- Lies between a 14 kg battery and the cast bay it stands in, on a mobile robot: it stops sliding, rattle and chafing.
- Bay floor: 207 × 219 mm, with a 3.5 mm fillet all round where it meets the walls.
- Battery: 200 × 216 mm, with a flat metal underside and sharp lower edges, centred in the bay.
- A strap presses the battery down; it expects the underside 4 mm above the bay floor.
- The mat stays in the bay when the battery is lifted out.
- Possible traces of oil and cleaning fluid; indoor temperatures.
- 400 a year.

The strap fixes the thickness at 4 mm, and that suits the bay: it lifts the battery's sharp lower edges just over the 3.5 mm fillets, where they would otherwise ride up and rock.

I cut the mat from NBR sheet, which stands oil, with a simple rule die. It measures 192 × 204 mm. The flat part of the bay floor is about 200 × 212 mm, so the mat lies flat with some 4 mm to spare on every side and never climbs the fillet. The corners have a 6 mm radius, which a bent rule makes easily and which do not curl.

The pressure from the battery's weight is tiny: 137 N on 39,000 mm² is 0.0035 MPa, so the rubber hardly sinks and the height holds. I leave it plain, without ribs or holes. It is bonded to the casting, so it stays put when someone changes the battery.

The part in CadQuery (millimetres):

```python
"""Battery mat."""

import cadquery as cq

BATTERY = (200, 216, 170)
MAT_T = 4
MAT, MAT_R = (BATTERY[0] - 8, BATTERY[1] - 12), 6

mat = (
    cq.Workplane("XY")
    .box(*MAT, MAT_T, centered=(True, True, False))
    .edges("|Z")
    .fillet(MAT_R)
)

result = mat
```
